A glass code disc must turn with a motor's shaft and run true to a detector only 0.08 mm away. This hub joins them. Datum: the hub's front face, rearward, in mm.

- Shaft: an 11 mm shoulder at 0, then a tail of 7.97 diameter and 16 long, with an M4 thread in its end. An M4 × 25 cap screw from the rear draws the hub on.
- Two bearings, 12 bore and 5 wide, from 2.5 and from 9; a 12 mm shaft circlip in front of the first.
- Code disc: 34 × 14 × 1, front face at 17.28, bonded.
- Circuit board from 26 to 27.6, with a hole of 13.5 round the hub.
- From behind the board, the fitter must turn the hub to an exact angle and hold it while tightening the screw.
- Up to 4,500 rpm. 20,000 a year.

True running decides the order of work: journal, shaft bore, disc seat and the collar's rear face are cut in one chucking from stainless 303 bar, which machines cleanly and does not rust beside the glass.

The journal is 12.01, a light press fit in both bearings, with 2 mm of wall over the 8 mm bore. The bore is 16.5 deep against a tail of 16, so the front face seats on the shaft's shoulder first.

Behind the bearings a 19 mm collar squares up the disc. Its seat is 13.9, which leaves 0.05 all round for adhesive. The stem then drops to 13, so the disc slips over it and the board's hole is nearly filled.

The stem ends in a hexagon, 11 across flats and 4 long, clear of the board. A box spanner turns and holds it, while a key through the spanner tightens the screw. With the head at 32.5, the screw reaches 8.5 mm into the shaft.

CAD program (build123d, mm):

```python
"""Encoder hub. A box spanner on its hexagon turns the disc to the rotor's pole, and holds it while a key through the spanner tightens the centre screw.

z points to the rear; the hub's front face, the brief's datum, lies at z = 0.5.
"""

from math import radians, tan
from build123d import *

LEAD_IN = 0.5
CLEAR = {2: 2.2, 2.5: 2.7, 3: 3.4, 4: 4.5}
MOUTH = 0.2  # chamfer at the mouth of a hole
DRILL_POINT = 140
ENCODER_BEARING = (12, 21, 5)
CLIP_12 = (11.5, 3.3, 1.8)
CLIP_T, CLIP_PLAY = 1, 0.1
ENCODER_WAVE_H = 1.5
BOND = 0.05
HUB_MOUTH = 0.3
ENCODER_BEARING_Z, ENCODER_BEARING_SPAN = 3, ENCODER_BEARING[2] + ENCODER_WAVE_H  # the wave washer spreads the outer rings with 15 N
DECK_Z = ENCODER_BEARING_Z + ENCODER_BEARING_SPAN + ENCODER_BEARING[2]
BOARD_Z = DECK_Z + 12
DISC_ID = 14
DISC_GAP = 0.08
SUB_T = 0.8
DETECTOR_SIZE, MASK_T = (5, 5, 1.8), 0.6
DISC_Z = DECK_Z + SUB_T + DETECTOR_SIZE[2] + MASK_T + DISC_GAP
ENCODER_HUB_Z, COLLAR_D, COLLAR_T, HUB_NECK_D, DISC_SEAT_L = 0.5, 19, 1.5, 14.6, 2.2
STEM_D, GRIP_AF, GRIP_L, ENCODER_HUB_END = 13, 11, 4, BOARD_Z + 6.5  # the hub's stem fills the main board's hole, and ends above it in a hexagon
ENCODER_HUB_BORE, ENCODER_HUB_DEPTH, ENCODER_HUB_DRILL, ENCODER_HUB_DRILLED = 8, 16.5, 7.8, 17.1
BEARING_GRIP = 0.01
UP = (Align.CENTER, Align.CENTER, Align.MIN)


def slope(angle):
    return tan(radians(angle))


def figure(corners, plane=Plane.XY):
    """A closed sketch through corners (x, y); a third number rounds that corner."""
    with BuildSketch() as sketch:
        with BuildLine():
            Polyline(*[c[:2] for c in corners], close=True)
        make_face()
        for radius in sorted({c[2] for c in corners if len(c) > 2}):
            spots = [Vector(c[:2]) for c in corners if c[2:] == (radius,)]
            fillet([v for v in sketch.vertices() if any((Vector(v) - s).length < 1e-6 for s in spots)], radius)
    face = sketch.sketch.face()
    return plane * (face if face.normal_at().Z > 0 else -face)


def section(corners):
    """Half the section of a round feature, from corners (r, z)."""
    return figure(corners, Plane.XZ)


def hole(steps, point=True, mouth=MOUTH):
    """A hole that goes down from z = 0 in steps (diameter, depth), with a chamfered mouth and the drill's point."""
    corners, top = [(0, 1), (steps[0][0] / 2 + mouth, 1), (steps[0][0] / 2 + mouth, 0)], -mouth
    for d, depth in steps:
        corners += [(d / 2, top), (d / 2, -depth)]
        top = -depth
    corners.append((0, top - point * steps[-1][0] / 2 / slope(DRILL_POINT / 2)))
    with BuildPart() as tool:
        revolve(section(list(dict.fromkeys(corners))), Axis.Z)
    return tool.part


def on_face(points, z, back=True):
    """Places on a face across the axis, which looks to the rear or to the front."""
    return [Location((x, y, z), (0 if back else 180, 0, 0)) for x, y in points]


def flat_ring(outside, bore, thickness):
    with BuildPart() as ring:
        Cylinder(outside / 2, thickness, align=UP)
        Cylinder(bore / 2, thickness, align=UP, mode=Mode.SUBTRACT)
    return ring.part


JOURNAL_R, DISC_SEAT_R = (ENCODER_BEARING[0] + BEARING_GRIP) / 2, DISC_ID / 2 - BOND  # the inner rings are pressed on, so that the disc runs true; the disc is bonded
ENCODER_HUB_FRONT = [(JOURNAL_R - 0.3, ENCODER_HUB_Z), (JOURNAL_R, ENCODER_HUB_Z + 0.3), (JOURNAL_R, DECK_Z), (HUB_NECK_D / 2, DECK_Z), (HUB_NECK_D / 2, DISC_Z - COLLAR_T), (COLLAR_D / 2, DISC_Z - COLLAR_T)]
ENCODER_HUB_REAR = [
    (STEM_D / 2 - 0.3, ENCODER_HUB_END), (STEM_D / 2, ENCODER_HUB_END - 0.3), (STEM_D / 2, DISC_Z + DISC_SEAT_L + 2 * LEAD_IN),
    (DISC_SEAT_R, DISC_Z + DISC_SEAT_L), (DISC_SEAT_R, DISC_Z), (COLLAR_D / 2, DISC_Z),
]
ENCODER_CLIP_Z = ENCODER_BEARING_Z - CLIP_T  # the front ring is pressed on until the circlip just goes in

with BuildPart() as hub:
    revolve(section([(0, ENCODER_HUB_Z), *ENCODER_HUB_FRONT, *ENCODER_HUB_REAR[::-1], (0, ENCODER_HUB_END)]), Axis.Z)
    with Locations((0, 0, ENCODER_CLIP_Z)):
        add(flat_ring(COLLAR_D, CLIP_12[0], CLIP_T + CLIP_PLAY), mode=Mode.SUBTRACT)
    with Locations(on_face([(0, 0)], ENCODER_HUB_Z, back=False)):
        add(hole([(ENCODER_HUB_BORE, ENCODER_HUB_DEPTH), (ENCODER_HUB_DRILL, ENCODER_HUB_DRILLED)], mouth=HUB_MOUTH), mode=Mode.SUBTRACT)
    Cylinder(CLEAR[4] / 2, ENCODER_HUB_END, align=UP, mode=Mode.SUBTRACT)
    with BuildSketch(Plane.XY.offset(ENCODER_HUB_END)):
        Circle(STEM_D)
        RegularPolygon(GRIP_AF / 2, 6, major_radius=False, mode=Mode.SUBTRACT)
    extrude(amount=-GRIP_L, mode=Mode.SUBTRACT)

result = hub.part
```
